- Middle gear of a vacuum roller's drive: it takes the motor's speed down and passes it to the output.
- It turns on a fixed 2 mm steel pin. Heights are from the gearbox's back; the pin's boss ends at 2.8 mm and the cover begins at 12.2 mm.
- Motor pinion: brass, module 0.6, 18 teeth, profile shift +0.2, 21.6 mm from the pin, at heights 7.8 to 12.
- Output gear: acetal, module 0.6, 42 teeth, shift −0.3, 17.1 mm from the pin, at heights 3 to 7.1.
- Speed about 3,300 rpm. With the roller jammed, the output asks for 0.25 Nm.
- Greased and closed; it should run quietly.
- 100,000 a year.

The centre distances settle the teeth. At module 0.6, 21.6 mm needs 72 teeth in a pair, so 54 here; 17.1 mm needs 57, so 15. Both gears are moulded in one piece, which saves a joint between them.

PA6 runs against brass on one side and acetal on the other, so no plastic rubs on its own kind.

- **Small gear:** heights 3 to 8. Its +0.3 shift avoids undercut at 15 teeth. A jam puts 0.25 / 0.0126 = 20 N on it, and 20 / (4.1 × 0.6 × 0.3) = 27 MPa at the tooth root, within PA6's strength.
- **Large gear:** heights 8 to 12, which leaves 0.9 mm over the output gear and 0.2 mm under the cover.
- **Web:** recessed to 2 mm, so that the disc cools evenly and stays round.
- **Bore:** 2.15 mm, to run freely on the pin.

CAD program (FreeCAD, mm):

```python
"""Roller idler."""

from math import acos, cos, degrees, pi, radians, tan

import FreeCAD as App
import Part
from FreeCAD import Vector

PIN_FREE = 2.15
ROLLER_STAGES = [(0.6, 18, 54), (0.6, 15, 42)]
CASE_W = 12.2


def gear(module, teeth, shift, phase=0):
    """20 degree involute teeth with 0.16 x module of backlash in a pair; a tooth points along phase."""
    pitch, pressure = module * teeth / 2, radians(20)
    base, root, tip = pitch * cos(pressure), pitch - module * (1.25 - shift), pitch + module * (1 + shift)
    involute = lambda a: tan(a) - a
    half = lambda r: (pi / 2 + 2 * shift * tan(pressure) - 0.08) / teeth + involute(pressure) - involute(acos(min(base / r, 1)))
    start = max(base, root)
    radii = (start, 0.6 * start + 0.4 * tip, tip)

    def at(r, side, n):
        angle = phase + 360 * n / teeth + side * degrees(half(r))
        return App.Rotation(Vector(0, 0, 1), angle).multVec(Vector(r, 0, 0))

    edges = []
    for k in range(teeth):
        if start > root:
            edges.append(Part.LineSegment(at(root, -1, k), at(start, -1, k)).toShape())
        edges.append(Part.Arc(*[at(r, -1, k) for r in radii]).toShape())
        edges.append(Part.LineSegment(at(tip, -1, k), at(tip, 1, k)).toShape())
        edges.append(Part.Arc(*[at(r, 1, k) for r in reversed(radii)]).toShape())
        if start > root:
            edges.append(Part.LineSegment(at(start, 1, k), at(root, 1, k)).toShape())
        edges.append(Part.LineSegment(at(root, 1, k), at(root, -1, k + 1)).toShape())
    return Part.Face(Part.Wire(edges))


def pinion_of(stage, shift):
    return gear(stage[0], stage[1], shift)


def wheel_of(stage, shift):
    return gear(stage[0], stage[2], -shift, 180 + 180 / stage[2])


def prism(outline, a, b):
    """The outline at level a, drawn to level b."""
    return outline.translated(Vector(0, 0, a)).extrude(Vector(0, 0, b - a))


def rod(d, a, b):
    return Part.makeCylinder(d / 2, b - a, Vector(0, 0, a))


def cluster(wheel, wheel_z, pinion, pinion_z, recess):
    """A wheel and the next stage's pinion in one, on a 2 mm pin; recess (inner d, outer d, from, to) thins the wheel's web."""
    inner, outer, a, b = recess
    solid = prism(wheel, *wheel_z).fuse(prism(pinion, *pinion_z)).removeSplitter()
    return solid.cut(rod(outer, a, b).cut(rod(inner, a, b))).cut(rod(PIN_FREE, 0, 20))


result = cluster(wheel_of(ROLLER_STAGES[0], 0.2), (8, CASE_W - 0.2), pinion_of(ROLLER_STAGES[1], 0.3), (3, 8), (6.4, 27, 10, CASE_W))
Part.show(result)
```
